A robot's base carries two cable loops that roll round its pedestal. They need a round guard against chips and hands. Heights are from the floor, angles from straight ahead.

- The base has a ring of about 496.5 mm diameter, with M5 threads at height 38, at 0°, ±45°, ±90° and ±141°. Its foot plate ends at height 30.
- The rotating column's underside is at 305. Nothing may touch it. A stop pin hangs from it down to 266, between 262 and 302 mm radius, and turns with it by up to 170° either way from straight ahead.
- A connector box fills the rear, up to 36.2° either side of straight back. Its flanges lie against the inside of the guard at ±141°, with M5 nuts at 107, 177 and 241.
- The loops reach out to a radius of 224 mm.
- A fitter must be able to take the guard off with column and box in place.
- It carries no load beyond its own weight. 200 a year.

The guard can't be lifted off, because the column is above it, so it must open and come away forward. The column is first turned until its stop pin is over the box, out of the way. I make it one strip of S235 sheet, cut flat with its holes and rolled to 500 mm outside. No tooling is needed.

Thickness is settled by the springing. The mouth is 296 mm wide and has to pass a ring of nearly 500. That takes the mean radius from about 249 to 295 mm, and at 1.5 mm the average bending stress is 206,000 × 0.75 × (1/249 − 1/295) = 97 MPa. Twice the thickness would double it, and the stress peaks opposite the mouth, so 3 mm could stay bent.

The strip runs from height 30 to 302, which leaves 3 mm under the column. It ends 36.5° from the rear, just clear of the box. Seven 6 mm holes meet the base's threads and six the box's nuts.

The part in build123d (millimetres):

```python
"""Drum. Thin enough to be sprung open and drawn off forward, which bares the cable loops."""

import math
from collections import namedtuple
from build123d import *

X = Vector(1, 0, 0)
Z = Vector(0, 0, 1)
Thread = namedtuple("Thread", "pitch clear head key")
M = {3: Thread(0.5, 3.4, 5.5, 2.5), 4: Thread(0.7, 4.5, 7, 3), 5: Thread(0.8, 5.5, 8.5, 4), 6: Thread(1, 6.6, 10, 5), 8: Thread(1.25, 9, 13, 6),
     10: Thread(1.5, 11, 16, 8), 12: Thread(1.75, 13.5, 18, 10), 16: Thread(2, 17.5, 24, 14)}
Seat = namedtuple("Seat", "name at along d depth core lead to", defaults=(0, 0, None))
Holes = namedtuple("Holes", "name places along d depth tap sink cone ream point", defaults=(0, None, 0, 0, 0))
Keyseat = namedtuple("Keyseat", "width z0 z1 floor")


def sin(degrees):
    return math.sin(math.radians(degrees))


def cos(degrees):
    return math.cos(math.radians(degrees))


def turn(points, degrees):
    return [(u * cos(degrees) - v * sin(degrees), u * sin(degrees) + v * cos(degrees)) for u, v in points]


def facing(at, way, x=None):
    """The plane at a point whose normal is that way."""
    way = Vector(way)
    return Plane(at, x or (X if abs(way.X) < 0.9 else Z), way)


def radial(angles, radius, heights):
    """Places round the z axis, and their ways toward it."""
    places = [(radius * cos(a), radius * sin(a), z) for a in angles for z in heights]
    return places, [Vector(-x, -y, 0).normalized() for x, y, _ in places]


def corners(points):
    """Each corner (u, v) or (u, v, radius) as the start, middle and end of its rounding."""
    out = []
    for before, here, after in zip(points[-1:] + points[:-1], points, points[1:] + points[:1]):
        p = Vector(*here[:2])
        if len(here) < 3:
            out.append((p, None, p))
            continue
        a, b = (Vector(*before[:2]) - p).normalized(), (Vector(*after[:2]) - p).normalized()
        half = a.get_angle(b) / 2
        reach = here[2] * cos(half) / sin(half)
        out.append((p + a * reach, p + (a + b).normalized() * here[2] * (1 / sin(half) - 1), p + b * reach))
    return out


def outline(points, plane=Plane.XY):
    """A sketch from corners, on that plane."""
    return plane * outline_from(corners(list(points)))


def outline_from(marks):
    edges = []
    for (start, middle, end), following in zip(marks, marks[1:] + marks[:1]):
        if middle is not None:
            edges.append(Edge.make_three_point_arc(start, middle, end))
        if (following[0] - end).length > 1e-5:
            edges.append(Edge.make_line(end, following[0]))
    return Face(Wire(edges))


def oblong(u0, u1, v0, v1, radius=None):
    return [(u, v, radius) if radius else (u, v) for u, v in ((u0, v0), (u1, v0), (u1, v1), (u0, v1))]


def pad(points, plane, height, taper=0, mode=Mode.ADD):
    """Extrudes an outline along the plane's normal."""
    extrude(outline(points, plane), abs(height), dir=plane.z_dir * math.copysign(1, height), taper=taper, mode=mode)


def spin(profile, plane=Plane.XY, mode=Mode.ADD):
    """Revolves a profile of (radius, height) about the plane's normal."""
    revolve(outline(profile, Plane(plane.origin, plane.x_dir, -plane.y_dir)), Axis(plane.origin, plane.z_dir), mode=mode)


def rod(d, z0, z1, plane=Plane.XY, mode=Mode.ADD, bore=0):
    spin(oblong(bore / 2, d / 2, z0, z1), plane, mode)


def seat_shape(seat):
    plane, r = facing(seat.at, seat.along), seat.d / 2
    if seat.to:
        run = Vector(seat.to) - Vector(seat.at)
        plane = Plane(seat.at, run.normalized(), seat.along)
        return Solid.extrude(outline(oblong(-r, run.length + r, -r, r, r), plane), plane.z_dir * seat.depth)
    mouth = [(r + seat.lead, 0), (r, seat.lead)] if seat.lead else [(r, 0)]
    profile = [(0, 0), *mouth, (r, seat.depth), (0, seat.depth)]
    return Solid.revolve(outline(profile, Plane(plane.origin, plane.x_dir, -plane.y_dir)), 360, Axis(plane.origin, plane.z_dir))


def hole_profile(holes):
    r = holes.d / 2
    mouth = [(r, 0)]
    if holes.sink:
        mouth = [(holes.sink[0] / 2, 0), (holes.sink[0] / 2, holes.sink[1]), (r, holes.sink[1])]
    if holes.cone:
        mouth = [(holes.cone / 2, 0), (r, holes.cone / 2 - r)]
    full = max(holes.tap, holes.ream)
    if 0 < full < holes.depth:
        core = r - (M[holes.d].pitch / 2 if holes.tap else 0.1)
        return [(0, 0), *mouth, (r, full), (core, full), (core, holes.depth), (0, holes.depth + core * 0.36)]
    return [(0, 0), *mouth, (r, holes.depth), (0, holes.depth + holes.point * r)]


def machine(features):
    """Cuts seats one by one, and each pattern of holes at once."""
    for feature in features:
        if isinstance(feature, Seat):
            add(seat_shape(feature), mode=Mode.SUBTRACT)
        elif isinstance(feature, Keyseat):
            r = feature.width / 2
            pad(oblong(feature.z0, feature.z1, -r, r, r), Plane((feature.floor, 0, 0), Z, X), 20, mode=Mode.SUBTRACT)
        else:
            hole = Solid.revolve(outline(hole_profile(feature), Plane.XZ), 360, Axis.Z)
            ways = feature.along if isinstance(feature.along, list) else [feature.along] * len(feature.places)
            add([hole.moved(facing(at, way).location) for at, way in zip(feature.places, ways)], mode=Mode.SUBTRACT)


FOOT_THICK = 30
DRUM_D = 500
DRUM_TOP = 302
DRUM_THICK = 1.5
DRUM_BORE = DRUM_D - 2 * DRUM_THICK
BOX_ANGLE = 141  # where the box's flanges lie in the drum
DRUM_SCREW_Z, DRUM_SCREWS = 38, (-BOX_ANGLE, -90, -45, 0, 45, 90, BOX_ANGLE)
BOX_SCREW_Z = (107, 177, 241)
DRUM_WINDOW = 36.5
DRUM_HOLES = [Holes("base", *radial(DRUM_SCREWS, DRUM_D / 2, [DRUM_SCREW_Z]), 6, DRUM_THICK + 1), Holes("box", *radial((BOX_ANGLE, -BOX_ANGLE), DRUM_D / 2, BOX_SCREW_Z), 6, DRUM_THICK + 1)]


def rear_sector(half):
    return [(0, 0), *turn([(-DRUM_D, 0)], half), *turn([(-DRUM_D, 0)], -half)]


with BuildPart() as drum:
    rod(DRUM_D, FOOT_THICK, DRUM_TOP, bore=DRUM_BORE)
    pad(rear_sector(DRUM_WINDOW), Plane.XY, DRUM_TOP, mode=Mode.SUBTRACT)
    machine(DRUM_HOLES)

result = drum.part
```
